A robot arm has to stand above a work table, on a steel plate that lies below the table's surface. This piece joins the two and lets hoses and cables out. Datum: the plate's top and the arm's axis.

- Plate: six 11 mm holes on a 176 mm circle, from 30°; a 140 mm opening.
- Arm's foot: 208 mm up, 200 mm across, four 11 mm holes on a 176 mm circle from 45°, and two 6.1 mm pin holes at 0° and 180° on it.
- Table surface: 28 mm up, with a 202 mm hole round this piece.
- Ways out: a 32 mm dust hose at 90° and a 12 mm cable with its sleeve (30 mm hole) at 58°, both 60 mm up; a conduit fitting with an M25 × 1.5 stem at 100°, 168 mm up.
- A sudden stop tilts or twists it with 600 N m.
- Wood dust. 40 a year.

A plain tube does all of this: it stands in the round table hole, carries the arm and hides the hoses. It is turned from thick 6061-T6 tube, 200 mm outside, 150 mm inside and 208 mm long, then drilled and anodised.

The threads set the wall, not the strength. In a 25 mm wall the 176 mm circle runs almost in the middle and leaves 7 mm outside each M10. Bending gives only 600,000 / 537,000 = 1.1 MPa in the plain tube, and up to about four times that at the edges of the holes, still under 5 MPa.

The worst upper screw pulls with 4 × 600 / (4 × 0.176) = 3.4 kN, so all M10 threads are 24 mm deep. Two reamed 6 mm holes in the top take the pins that set the arm's direction.

The dust hose passes a 36 mm hole, whose lower edge stays 14 mm above the table. The M10 hole under it ends about 12 mm lower. Sharp edges would chafe the hose as the arm drags it about, so the hose's hole is rounded to 2 mm, inside and outside, before the tube is anodised. The outer rounding ends 12 mm above the table. The M25 thread for the conduit sits near the top, so the conduit's slack can hang behind.

The model, in FreeCAD:

```python
"""Riser."""

import math
import FreeCAD as App
import Part
from FreeCAD import Vector

PITCH = {10: 1.5}
BASE_D = 200
BASE_CIRCLE = 176
CONDUIT_FITTING = (25, 15, 10, 36)
TABLE_Z = 940
BAR = 40
RIM_Z = 857
BED_Z = RIM_Z + BAR
RISER_PLATE, RISER_TOP, RISER_BORE, RISER_PORT_Z = (260, 300, 15), TABLE_Z + 180, 150, TABLE_Z + 32
RISER_Z = BED_Z + RISER_PLATE[2]
RISER_PORTS = {"dust": (90, 36), "arm": (58, 30)}  # degrees, diameter
DUST_PORT_EDGE = 2  # radius of the edges over which the arm drags the dust hose
CONDUIT_ANGLE, CONDUIT_Z = 100, RISER_TOP - 40  # the conduit leaves high up, and its slack hangs behind the riser
UP = Vector(0, 0, 1)
DOWN = Vector(0, 0, -1)


def polar(r, angle, z=0):
    return Vector(r * math.cos(math.radians(angle)), r * math.sin(math.radians(angle)), z)


def spaced(count):
    """Even angles that straddle the x axis."""
    return [(k + 0.5) * 360 / count for k in range(count)]


def circle(d, count, z):
    return [polar(d / 2, a, z) for a in spaced(count)]


def drilled(at, way, d, depth):
    """A blind hole with the cone of the drill at its end."""
    return [Part.makeCylinder(d / 2, depth, at, way),
            Part.makeCone(d / 2, 0, 0.3 * d, at + way * depth, way)]


def tapped(spots, way, thread, depth):
    """Threads, each with the deeper core hole below it."""
    pitch = PITCH[thread]
    tools = []
    for at in spots:
        tools.append(Part.makeCylinder(thread / 2, depth, at, way))
        tools += drilled(at, way, thread - pitch, depth + 2 * pitch)
    return tools


def side_hole(angle, z, d):
    """A hole from the bore out through the wall, with its seam turned away from the wall's symmetry planes."""
    start, way = Vector(0, 0, z), polar(1, angle)
    return Part.makeCylinder(d / 2, BASE_D / 2 + 10, start, way).rotated(start, way, 45)


def ring(bore, d, height, edge):
    body = Part.makeCylinder(d / 2, height).cut(Part.makeCylinder(bore / 2, height))
    return body.makeChamfer(edge, [e for e in body.Edges if isinstance(e.Curve, Part.Circle)])


def base_dowels(z):
    return [Vector(x, 0, z) for x in (-BASE_CIRCLE / 2, BASE_CIRCLE / 2)]


RISER_LENGTH = RISER_TOP - RISER_Z


def riser_holes():
    tools = tapped(circle(BASE_CIRCLE, 6, 0), UP, 10, 24) + tapped(circle(BASE_CIRCLE, 4, RISER_LENGTH), DOWN, 10, 24)
    for at in base_dowels(RISER_LENGTH):
        tools += drilled(at, DOWN, 6, 6.5)
    tools.append(side_hole(CONDUIT_ANGLE, CONDUIT_Z - RISER_Z, CONDUIT_FITTING[0]))
    tools += [side_hole(a, RISER_PORT_Z - RISER_Z, d) for a, d in RISER_PORTS.values()]
    return tools


def at_dust_port(spot):
    """Whether a spot lies within the dust hose's hole or on its edge."""
    angle, d = RISER_PORTS["dust"]
    way = polar(1, angle)
    return math.hypot(way.y * spot.x - way.x * spot.y, spot.z - (RISER_PORT_Z - RISER_Z)) < d / 2 + 1


part = ring(RISER_BORE, BASE_D, RISER_LENGTH, 1)
for tool in riser_holes():
    part = part.cut(tool)
part = part.makeFillet(DUST_PORT_EDGE, [e for e in part.Edges
                                        if not isinstance(e.Curve, Part.Line) and at_dust_port(e.CenterOfMass)])  # inside and outside

result = part
Part.show(result)
```
